- Fixed wall between the two chambers of an air cylinder. Above it is air at up to 6.2 bar; below it the room is vented.
- Datum: a step in the cylinder, open to 22.4 mm inside. Above the step the bore is 23.00 mm. Air keeps the piece down on the step.
- A stem of 4.42 mm slides through the middle. It carries its own seal ring, 1.0 mm cord on a 2.9 mm floor, which needs 0.8 mm of radial room. The ring's groove sweeps from 0.85 to 2.8 mm above the datum.
- The piston above comes down to 3.9 mm; the piston below rises to −1.56 mm.
- The piston above, in the same bore, uses a 20 × 1.5 mm O-ring, and the piston below 19 × 1.5 mm; the 20 mm size is preferred here.
- Blind assembly from above, 5,000 a year.

It is a plain disc, turned from 6061-T6, 22.92 mm across and 3.6 mm thick. That leaves 0.3 mm under the upper piston.

The rim groove has a 20.4 mm floor and is 2 mm wide. It squeezes the preferred O-ring from 1.5 to 1.3 mm. The bore is 4.5 mm, and its straight part runs from 0.7 to 2.9 mm, so the stem's ring never leaves it.

Both ends of the bore open to 5.3 mm, and the groove lies at mid-height. The disc is therefore the same either way up and cannot be fitted wrongly.

Air pushes with 0.62 × 400 = 248 N. The step holds only the outer edge, so the load passes through the 0.8 mm lip below the groove. With a lever of 1.1 mm, 3.9 N/mm × 1.1 / 0.107 = 40 MPa, well within the alloy's strength.

The part in build123d (millimetres):

```python
"""Divider."""

from build123d import *

SEAL_LEAD = 0.7
PLAY = 0.08
UPPER_BORE = 23
ROD_BORE, ROD_MOUTH = 4.5, 5.3
DISC_H = 3.6
BIG_GLAND = 1.3
BIG_GROOVE = 2


def half_section(*corners):
    """The half section of a round feature about z, from corners (diameter, height)."""
    with BuildSketch(Plane.XZ) as section:
        with BuildLine():
            Polyline(*[(d / 2, z) for d, z in corners], close=True)
        make_face()
    return section.sketch


def ring_section(bore, d, z, h):
    return half_section((bore, z), (d, z), (d, z + h), (bore, z + h))


def big_groove(bore):
    return ring_section(bore - 2 * BIG_GLAND, bore, (DISC_H - BIG_GROOVE) / 2, BIG_GROOVE)


d = UPPER_BORE - PLAY
with BuildPart() as divider:
    revolve(half_section((ROD_MOUTH, 0), (d, 0), (d, DISC_H), (ROD_MOUTH, DISC_H), (ROD_BORE, DISC_H - SEAL_LEAD),
                         (ROD_BORE, SEAL_LEAD)), Axis.Z)
    revolve(big_groove(UPPER_BORE), Axis.Z, mode=Mode.SUBTRACT)

result = divider.part
```
